We need the fixed half of a hinge that hangs a hip arm under a leg frame's side bar. The bar is 20 mm wide, with a central slot 6.2 mm wide and lips 1.5 mm thick.

Datum: x runs along the bar from the face that the pivot sleeve is clamped against, over a washer; z is the distance from the bar's face.

- Pivot axis along x, at z = 15. An M6 bolt enters from x = 0 and clamps the sleeve.
- The swinging bar's face lies 15 mm beyond the axis.
- The knuckle is also the twist stop. A 20 mm wide crossbar with R1.5 edges is centred on the twist axis at x = 35.5 and fills the space from z = 3.1 outward. It is slotted bar too, of 6063-T6: the slot that faces the knuckle opens at z = 10, and its lip, 1.5 mm thick, starts at z = 7.1. To one side the crossbar ends 12.5 mm from the axis. The side bar must stop at 15° each way, under 25 N m.
- Each hinge carries up to 520 N across its axis.

The hinge is put together first, so only the bar's far face is open for fixing it. Indoor use, sweat. 40 a year.

Pivot, stop and seat need true faces in three directions, so I mill the knuckle from a 6061-T6 block.

The lug is 8 mm thick, which gives the M6 bolt 8 mm of thread. Its R10 round end stays 5 mm clear of the swinging bar at every angle a hip reaches.

The foot is 24 mm long and 9 mm high, so it overlaps the crossbar by 5.9 mm. Its heel stands 11.5 mm from the twist axis. Two facets at 15° let the heel land flat: at a mean lever of 10 mm, 25 N m gives 2.5 kN. The heel meets about 26 mm² inside the crossbar's rounded edge, but 11 mm² of that is thin slot lip. The crossbar's solid corner offers 15 mm², and only 13.5 mm² on the side where the crossbar ends, 0.5 mm short of the facet's end. There the mean lever is 9.8 mm and the pressure about 190 MPa. The knuckle yields at about 275 MPa and holds; the crossbar yields at 170 to 215 MPa, so its corner may take a dent at full load. How deep is still open: I'll load the first stop to 25 N m each way and measure its angle again.

A key 6 mm wide and 1.4 mm high runs the whole length in the bar's slot and keeps the knuckle square. Two M4 threads pass through foot and key, 10.4 mm long, for screws from the bar's far face. They sit at 11.5 and 19.5 mm, behind the lug.

The model, in build123d:

```python
"""Tapped knuckle. Half of a splay hinge, keyed in the bar's slot over its whole length. The lug is round, so the hinge swings further
than a hip can and the leg never twists the bars. Facets on the heel stop the twist."""

from math import cos, radians, sin, tan
from build123d import *

X = Vector(1, 0, 0)
Z = Vector(0, 0, 1)
BAR = 20
HALF = BAR / 2
M4 = 4
M6 = 6
LEAD_IN = 0.3
BUSH_LONG = 8
KNUCKLE_AXIS, KNUCKLE_LONG, LUG = 15, 24, BUSH_LONG
TAPPED_FOOT = 9
KNUCKLE_SCREWS = (11.5, 19.5)
KEY_WIDE, KEY_HIGH = 6, 1.4
TWIST, TWIST_STOP = 15, 11.5  # swing each way; from the twist axis to the knuckle's heel


def facet(distance, swing, side=HALF):
    """For a stop's end at that distance from a pivot: where the facet starts beside its middle line, and how far it falls back at its side."""
    land = (distance * cos(radians(swing)) - HALF) / sin(radians(swing))
    return land, (side - land) * tan(radians(swing))


foot = TAPPED_FOOT
eye = M6
heel_swing = TWIST

with BuildPart() as knuckle:
    with BuildSketch(Plane.YZ):
        Rectangle(BAR, KNUCKLE_AXIS, align=(Align.CENTER, Align.MIN))
        with Locations((0, KNUCKLE_AXIS)):
            Circle(HALF)
    extrude(amount=LUG)
    Box(KNUCKLE_LONG, BAR, foot, align=(Align.MIN, Align.CENTER, Align.MIN))
    if heel_swing:
        land, back = facet(TWIST_STOP, heel_swing)
        with BuildSketch():
            Polygon((KNUCKLE_LONG, land), (KNUCKLE_LONG, HALF), (KNUCKLE_LONG - back, HALF), align=None)
            mirror(about=Plane.XZ)
        extrude(amount=foot, dir=Z, mode=Mode.SUBTRACT)
    Box(KNUCKLE_LONG, KEY_WIDE, KEY_HIGH, align=(Align.MIN, Align.CENTER, Align.MAX))
    with Locations(*[(at, 0) for at in KNUCKLE_SCREWS]):
        Hole(M4 / 2)
    with Locations(Plane((0, 0, KNUCKLE_AXIS), z_dir=-X)):
        CounterSinkHole(eye / 2, eye / 2 + LEAD_IN, LUG, counter_sink_angle=90)

result = knuckle.part
```
